Housing of a chip test socket, soldered to a board. Datum: chip centre, housing top; y toward the latch, z up; mm.
- Board face: z −10.3.
- 20 flat contacts, 0.13 thick, five a side. Tips 1.35 out at 0.4 pitch, fanning to 1.0 pitch 7.1 further out. Feet at z −8.2, heel tops at −3.35, tails down to −12.7, 4.6 or 3.1 beyond the tips in turn. Press stems 0.72 wide, 6.6 beyond.
- Ground probe, 1.0 diameter, at the centre; four 2.2 springs at (±3.2, ±3.2).
- Sliding chip plate, 15.8 square, corners cut 2.5. It must land at z −3.15 with at most 0.1 sideways play. Its four barbed legs, at (±5, ±5.25), catch at z −9. A tab 1.5 wide on its front edge, its round end centred at y 8.4, keys it.
- Lid pin: 1.2 diameter, y −9.9, z −1.8. Lid arms, out to x ±5.88 and 1.8 from the axis, stop at 104°. Opening spring's leg: at x 2.4, 1.35 from the axis, 60° downward.
- Two latch hooks: x 7.3 to 9.5 each side, noses at y 7.7, faces at z −3.75. Together they pull 5.3 N. The latch's apron hangs across the whole front, from y 9.17 outward and down to z −1.3.
- Oven at up to 150 °C, cold down to −40 °C; one board wash.
- 20,000 a year.

The housing has to hold thin blades upright, stop the chip plate at an exact height and take the latch's pull, all at up to 150 °C. Injection-moulded PEI bears the heat and insulates.

- **Contacts:** each 0.13 mm blade stands in a 0.15 mm slot that flares at its mouth, so it can be pressed in from above. Stems bite into 0.6 mm holes.
- **Chip plate:** the rim of the contact well is the hard stop at z −3.15. Only the four corners guide the plate; the sides stand back, so few faces need close tolerances.
- **Latch:** a ramp at each side leads its hook to a square ledge at z −3.5. The hook overlaps it by 0.8 mm. Side slides form these catches and the hinge bores.
- **Lid:** a sloping face behind the hinge meets the lid's arms at 104°.
- **Board:** two pegs of 1.5 and 1.2 mm key the socket and enter 0.8 mm before the tails. Four 0.5 mm stand-offs let wash liquid drain.

The model, in CadQuery:

```python
"""Base."""

from math import atan2, cos, degrees, radians, sin, sqrt, tan
import cadquery as cq

WIDTH, REAR = 19, -11.6
FRONT = 10.2
DRAFT, PLAY = 0.6, 0.12
SLOPE = tan(radians(DRAFT))
PIN_SEAT = 1.19
PITCH = 0.4
ROW = 5
TIP_R = 1.35
BOTTOM_Z, HEEL, RIM_BREAK, CHEEK_X = -10.3, 2.1, 0.3, 6
STANDOFF, FOOT_X, FOOT_Y = 0.5, 6.5, 5.2
RECESS, RECESS_ARM, SHELF_Z = 16.8, 12.6, -3.15
SIDE_NOTCH, FRONT_NOTCH, BROW_Y, BROW_Z = 6.9, 9.6, 9.05, -1.7
CATCH_X, CATCH_Y, CATCH_Z, RAMP_Y, SILL_Z = 7, 8.5, -3.5, 7.4, -6.8
WELL, WELL_CUT, COMB_BAY, FLOOR_Z, GROOVE_Z = 14.6, 1.9, (15.6, 5.6), -7.6, -8.2
COMB_SEAT_Z = GROOVE_Z + 2.8
CORINGS = [(-7.6, -8), (7.6, -8)]
PEGS = [(-7.6, 7.5, 1.5), (7.6, 7.5, 1.2)]  # x, y and diameter; unequal, to key the board
NEST = 15.8
NEST_CUT = 2.5
NEST_PLAY = 0.06  # at the mouth of the four corner guides
TAB_Y, TAB_D = 8.4, 1.5
WINDOW = (0.9, 1.6)
WINDOW_AT = (6.35, 5.25)
LEG_X = 5.5
BARB = 0.35
BARB_Z = -9
COMB_SLOT = 0.15
COMB_PITCH = 1
REACH = 7.1
SLOT_LEAD = 0.1
TAILS = (4.6, 3.1)
TAIL_Z = -12.7
TOE = TAILS[1] - 0.7
STEM = REACH - 0.5
STEM_HOLE = 0.6
PROBE_D = 1
HINGE = (-9.9, -1.8)
OPEN = 104
KNUCKLE_R = 1.8
COIL_WIRE, COIL_R, COIL_PITCH, COILS = 0.4, 1.15, 0.48, 10
LID_LEG_ANGLE = 31
BASE_LEG, BASE_LEG_ANGLE = 3.4, -60
WRAP = 360 * COILS + 180 + BASE_LEG_ANGLE - LID_LEG_ANGLE - OPEN
COIL_L = COIL_PITCH * WRAP / 360
NEST_SPRING = dict(wire=0.2, outer=2.2, active_coils=8, free_length=7.4, fitted_length=6.6)
NEST_SEATS = [(x, y) for x in (-3.2, 3.2) for y in (-3.2, 3.2)]


def contact_places(along=0, first=0, step=1):
    """A place on each contact's line, `along` from its tip, with x along the blade."""
    row = [i - ROW // 2 for i in range(first, ROW, step)]
    fan = [cq.Location((TIP_R, i * PITCH, 0), (0, 0, 1), degrees(atan2(i * (COMB_PITCH - PITCH), REACH)))
           for i in row]
    return [cq.Location((0, 0, 0), (0, 0, 1), side) * blade * cq.Location((along, 0, 0))
            for side in (0, 90, 180, 270) for blade in fan]


def from_hinge(angle, along, aside):
    """The point that lies `along` from the hinge in a direction, and `aside` to the left of it."""
    c, s = cos(radians(angle)), sin(radians(angle))
    return HINGE[0] + along * c - aside * s, HINGE[1] + along * s + aside * c


def across(x0, x1, *points):
    """A side profile, extruded from x0 to x1."""
    return cq.Workplane("YZ", origin=(x0, 0, 0)).polyline(points).close().extrude(x1 - x0)


def downward(z):
    """A workplane for what is sunk from above."""
    return cq.Workplane(cq.Plane((0, 0, z), (-1, 0, 0), (0, 0, -1)))


def octagon(size, cut):
    """The corners of a square with its corners cut."""
    a, b = size / 2, size / 2 - cut
    return [(a, b), (b, a), (-b, a), (-a, b), (-a, -b), (-b, -a), (b, -a), (a, -b)]


def flared_slot(length, width, end_z, neck_z, mouth_z):
    """A blade's slot along x: parallel from its end to its neck, then opening into a lead-in."""
    wall = [(width / 2, end_z), (width / 2, neck_z), (width / 2 + SLOT_LEAD, mouth_z)]
    return across(-length / 2, length / 2, *wall, *[(-y, z) for y, z in reversed(wall)])


half, waist_z = WIDTH / 2, BOTTOM_Z + HEEL
base = across(-half, half, (REAR + HEEL, BOTTOM_Z), (FRONT, BOTTOM_Z), (FRONT, waist_z),
              (FRONT - (BROW_Z - waist_z) * SLOPE, BROW_Z), (BROW_Y, BROW_Z), (BROW_Y, 0),
              (REAR - waist_z * SLOPE, 0), (REAR, waist_z))
base = base.edges("|X").edges(cq.selectors.NearestToPointSelector((0, REAR, 0))).fillet(KNUCKLE_R)
rim = cq.selectors.BoxSelector((-half - 1, REAR - 0.1, waist_z), (half + 1, 0, 0.1))
base = base.faces("|X").edges(rim).chamfer(RIM_BREAK)

# Catches: a ramp for each hook, with a square ledge under it
catch = across(CATCH_X, half, (RAMP_Y, 0), (CATCH_Y, CATCH_Z + 0.3), (CATCH_Y, CATCH_Z), (RAMP_Y, CATCH_Z),
               (RAMP_Y, SILL_Z), (FRONT, SILL_Z), (FRONT, 0))
base = base.cut(catch).cut(catch.mirror("YZ"))

# Recess whose corners guide the nest, the notches in its rim, and the gap for the knuckles
guides = octagon(NEST + 2 * PLAY, NEST_CUT + 2 * PLAY - NEST_PLAY * sqrt(2))
base = base.cut(downward(0).polyline(guides).close().extrude(-SHELF_Z, taper=DRAFT))
for length, width, y in (
    (RECESS, RECESS_ARM, 0),
    (RECESS_ARM, NEST + 2 * PLAY, 0),
    (WIDTH + 1, SIDE_NOTCH, 0),
    (FRONT_NOTCH, 0.9, TAB_Y),
    (2 * CHEEK_X, 8, REAR),
):
    base = base.cut(downward(0).center(0, y).rect(length, width).extrude(-SHELF_Z, taper=DRAFT))
base = base.cut(downward(0).center(0, TAB_Y).circle(TAB_D / 2 + PLAY).extrude(-SHELF_Z, taper=DRAFT))
base = base.cut(
    cq.Workplane(origin=(0, BROW_Y, BROW_Z)).box(FRONT_NOTCH + PLAY, 3, 2, centered=(True, True, False))
)

# well for the contacts; the nest lands on its rim
well_depth = SHELF_Z - FLOOR_Z
base = base.cut(downward(SHELF_Z).polyline(octagon(WELL, WELL_CUT)).close().extrude(well_depth, taper=DRAFT))
for length, width in (COMB_BAY, COMB_BAY[::-1]):
    base = base.cut(downward(SHELF_Z).rect(length, width).extrude(well_depth, taper=DRAFT))

# Slope that stops the open lid, and the seat of the hinge spring's leg
stop, root = (from_hinge(OPEN, -KNUCKLE_R, aside) for aside in (3, -1.8))
base = base.cut(across(-CHEEK_X, CHEEK_X, stop, root, (stop[0], root[1])))
top, end = (from_hinge(BASE_LEG_ANGLE, along, -COIL_R - COIL_WIRE / 2) for along in (0, BASE_LEG + 0.4))
base = base.cut(
    across(COIL_L / 2 - 0.5, COIL_L / 2 + 0.6, top, end, (end[0] + 0.3, end[1]), (end[0] + 0.3, top[1]))
)

# A close slot holds each contact upright by its foot and heel; it flares at floor and comb
start = TOE - PLAY
for end, neck_z, mouth_z in ((REACH + 0.05, COMB_SEAT_Z, SHELF_Z), (STEM - STEM_HOLE / 2, FLOOR_Z - 0.2, FLOOR_Z)):
    slot = flared_slot(end - start, COMB_SLOT, GROOVE_Z, neck_z, mouth_z).val()
    places = contact_places((start + end) / 2)
    base = base.cut(cq.Compound.makeCompound([slot.moved(place) for place in places]))

# Spring seats, the probe's boss, and the holes for stems and tails
base = base.cut(
    cq.Workplane(origin=(0, 0, GROOVE_Z))
    .pushPoints(NEST_SEATS)
    .circle(NEST_SPRING["outer"] / 2 + PLAY)
    .extrude(FLOOR_Z - GROOVE_Z)
)
base = base.union(cq.Solid.makeCone(1.7, 1.6, 2.8, cq.Vector(0, 0, GROOVE_Z)))
base = base.cut(cq.Workplane(origin=(0, 0, GROOVE_Z)).circle(PROBE_D / 2).extrude(3))
holes = [*contact_places(STEM), *contact_places(TAILS[0], 0, 2), *contact_places(TAILS[1], 1, 2)]
base = base.cut(
    cq.Workplane(origin=(0, 0, GROOVE_Z))
    .pushPoints([(0, 0)] + [place.toTuple()[0][:2] for place in holes])
    .circle(STEM_HOLE / 2)
    .extrude(BOTTOM_Z - GROOVE_Z)
)

# Holes for the nest's legs, each with a ledge for the barbs
for z, width, outer_x in ((FLOOR_Z, 1.5, LEG_X + PLAY), (BARB_Z, 1, LEG_X + BARB + 0.3)):
    base = base.cut(
        downward(z)
        .rarray(2 * outer_x - width, 2 * WINDOW_AT[1], 2, 2)
        .rect(width, WINDOW[1] + PLAY)
        .extrude(3)
    )

# leaves four stand-offs
for length, width in ((WIDTH, 2 * FOOT_Y), (2 * FOOT_X, -2 * REAR)):
    base = base.cut(cq.Workplane(origin=(0, 0, BOTTOM_Z)).rect(length, width).extrude(STANDOFF))

for x, y in CORINGS:
    base = base.cut(cq.Solid.makeCone(0.8, 0.7, 5.5, cq.Vector(x, y, BOTTOM_Z)))
for x, y, diameter in PEGS:  # they enter the board before the tails do
    peg = cq.Solid.makeCone(
        diameter / 2 - 0.03, diameter / 2, BOTTOM_Z - TAIL_Z + 0.4, cq.Vector(x, y, TAIL_Z - 0.4)
    )
    tip = cq.Solid.makeCone(diameter / 2 - 0.25, diameter / 2 - 0.03, 0.4, cq.Vector(x, y, TAIL_Z - 0.8))
    base = base.union(peg).union(tip)

base = base.cut(cq.Workplane("YZ", origin=(-WIDTH, 0, 0)).center(*HINGE).circle(PIN_SEAT / 2).extrude(2 * WIDTH))

result = base
```
